Behind the suction inlet of a pool robot, a roller wipes the floor over the machine's working width. This part is the roller's soft outer skin.

- It fits a plain plastic tube, 50 mm across and 290 mm long, and must turn with it without glue.
- The tube's axis runs 37.8 mm above the pool floor. The tips should press 1 to 2.5 mm into the floor line, so that they bend as they pass.
- Speed: 67 rpm in both directions.
- It must follow tile joints and small steps, and must not scratch a vinyl liner.
- Chlorinated water, 5 to 45 °C.
- 60,000 a year.

The skin has to grip a smooth tube and still bend easily at its tips, so it is one moulding in soft TPE. Its bore is 49 mm; on the 50 mm tube it stretches by 2 % and holds by friction. A short cone at one end starts it on the tube, and air blown under it lets it slide the rest of the way.

The sleeve is 2.2 mm thick. Fourteen fins stand on it, tapering from 1.6 mm at the root to 0.8 mm at the tip, so that the bend spreads along the fin, sharpest about half way up, instead of gathering at the root, and so that they draw from the mould. They reach a 39 mm radius as moulded and about 39.5 mm when stretched on. That is 1.7 mm beyond the floor line.

Ten slits cut each fin into eleven tabs about 25 mm long, so one tab can ride over a joint while its neighbours stay down. A low strip with eight buttons runs between two fins.

The model, in CadQuery:

```python
"""Rear brush. z runs along the tube's axis, from the middle of its length."""

import math
import cadquery as cq

TUBE_D = 50
REAR_BRUSH_L = 290
REAR_FINS = 14
REAR_SLITS = 10
REAR_BRUSH_R = 39
SLEEVE_BORE, SLEEVE_T, LAP_W, BUTTONS = TUBE_D - 1, 2.2, 5.6, 8

length = REAR_BRUSH_L
radius = REAR_BRUSH_R
fins = REAR_FINS
slits = REAR_SLITS

face = SLEEVE_BORE / 2 + SLEEVE_T
end = cq.Workplane("XY", origin=(0, 0, -length / 2))
sleeve = end.circle(face).circle(SLEEVE_BORE / 2).extrude(length)

fin = (
    end.polyline([(face - 0.5, -0.8), (radius, -0.4), (radius, 0.4), (face - 0.5, 0.8)])
    .close()
    .extrude(length)
)
for k in range(fins):
    sleeve = sleeve.union(fin.rotate((0, 0, 0), (0, 0, 1), 360 * k / fins))

slit = (
    cq.Workplane("XZ")
    .polyline([(face + 2, -0.5), (radius + 1, -0.65), (radius + 1, 0.65), (face + 2, 0.5)])
    .close()
    .revolve(360, (0, 0, 0), (0, 1, 0))
)
for k in range(1, slits + 1):
    sleeve = sleeve.cut(slit.translate((0, 0, length * (k / (slits + 1) - 0.5))))

angle = math.radians(180 / fins)
lap = cq.Plane(
    origin=(0, 0, 0),
    xDir=(-math.sin(angle), math.cos(angle), 0),
    normal=(math.cos(angle), math.sin(angle), 0),
)
strip = (
    cq.Workplane(lap)
    .workplane(offset=face - 0.5)
    .placeSketch(cq.Sketch().rect(LAP_W, length - 8).vertices().fillet(1))
    .extrude(1, taper=15)
)
buttons = (
    cq.Workplane(lap)
    .workplane(offset=face)
    .rarray(1, length / BUTTONS, 1, BUTTONS)
    .circle((LAP_W - 2) / 2)
    .extrude(1.2, taper=15)
)
sleeve = sleeve.union(strip).union(buttons)

lead_in = end.circle((SLEEVE_BORE + 2) / 2).extrude(3, taper=20)
sleeve = sleeve.cut(lead_in)  # lead-in; it slides on over a cushion of air, as a grip does

result = sleeve
```
